- Catches the lock bolt that keeps an oven-hot cabinet's door shut.
- Bolt: 8 mm in diameter, moving sideways, parallel to the cabinet's front and 31.5 mm before it. Datum along its travel: the tip when withdrawn. It shoots 10 mm forward.
- Fixing: two M4 threads in the cabinet's front, level with the bolt, 11 and 25 mm behind the datum.
- The part reaches into the door through a window 24 mm wide and 34 mm high. The window's centre is level with the bolt and 4 mm ahead of the datum. The door's inner face is 16 mm from the cabinet.
- Load: a 100 N tug on the door handle becomes 190 N on the bolt, straight away from the cabinet.
- The door must close freely despite a little sag.
- 2,000 needed each year.

The bolt moves sideways and the load pulls forwards, so an angle serves: a foot on the cabinet and a 43 mm tongue standing into the door. The tongue's near face is 2.5 mm ahead of the withdrawn bolt. The shot bolt ends 4.5 mm beyond its far face.

A 10 mm hole gives the 8 mm bolt 1 mm all round for door sag. The tongue is 26 mm high, which leaves 4 mm above and below in the window, and its outer corners are rounded to 6 mm so that they enter easily.

The load bends the foot at the nearer screw, 15 mm from the tongue's middle: 190 x 15 = 2,850 N mm. Across the screw hole, 3 mm sheet has a section modulus of 32 mm³, so the stress is 88 MPa. Stainless 304 yields at about 210. It also needs no coating for the bolt to wear through. One laser-cut blank and one bend make it.

The model, in OpenSCAD:

```openscad
/* Strike, lying on its foot. The origin is the middle of the foot's face on the cabinet.
   x runs the way the bolt shoots, and z away from the cabinet.
   The brief's datum, the tip of the withdrawn bolt, is at x = 14.5. */

$fn = 96;

eps = 1;

STRIKE_T = 3;
LOCK_Y = -31.5;
BOLT_D = 8;

STRIKE_W = 40;
STRIKE_H = 26;
FLANGE = 43;
CORNER_R = 6;
SCREW_D = 4.5;

// Along the bolt's travel, from the tongue's middle: the foot's middle, then the screws
STRIKE_X = STRIKE_T / 2 - 20;
STRIKE_SCREWS = [-15, -29];

function arc(c, r, a0, a1, n = 24) =
    [for (i = [0 : n]) let (a = a0 + (a1 - a0) * i / n) c + r * [cos(a), sin(a)]];

// A bent strip, w wide and h high outside; r is the inside radius.
module folded(w, h, t, r) {
    c = [w / 2 - t - r, t + r];
    polygon(concat(
        [[-w / 2, 0]],
        arc(c, r + t, -90, 0),
        [[w / 2, h], [w / 2 - t, h]],
        arc(c, r, 0, -90),
        [[-w / 2, t]]
    ));
}

// The flange's outline, with its two top corners rounded.
module outline(w, h, r) {
    hull() {
        translate([-w / 2, -eps]) square([w, eps]);
        for (side = [-1, 1])
            translate([side * (w / 2 - r), h - r]) circle(r);
    }
}

module strike() {
    difference() {
        intersection() {
            rotate([90, 0, 0])
                linear_extrude(STRIKE_H + 2 * eps, center = true)
                    folded(STRIKE_W, FLANGE, STRIKE_T, STRIKE_T);
            rotate([90, 0, 90])
                linear_extrude(STRIKE_W + 2 * eps, center = true)
                    outline(STRIKE_H, FLANGE, CORNER_R);
        }

        // Screw holes
        for (x = STRIKE_SCREWS)
            translate([x - STRIKE_X, 0, -eps])
                cylinder(d = SCREW_D, h = STRIKE_T + 2 * eps);

        // Bolt hole
        translate([STRIKE_W / 2 - STRIKE_T - eps, 0, -LOCK_Y])
            rotate([0, 90, 0])
                cylinder(d = BOLT_D + 2, h = STRIKE_T + 2 * eps);
    }
}

strike();
```
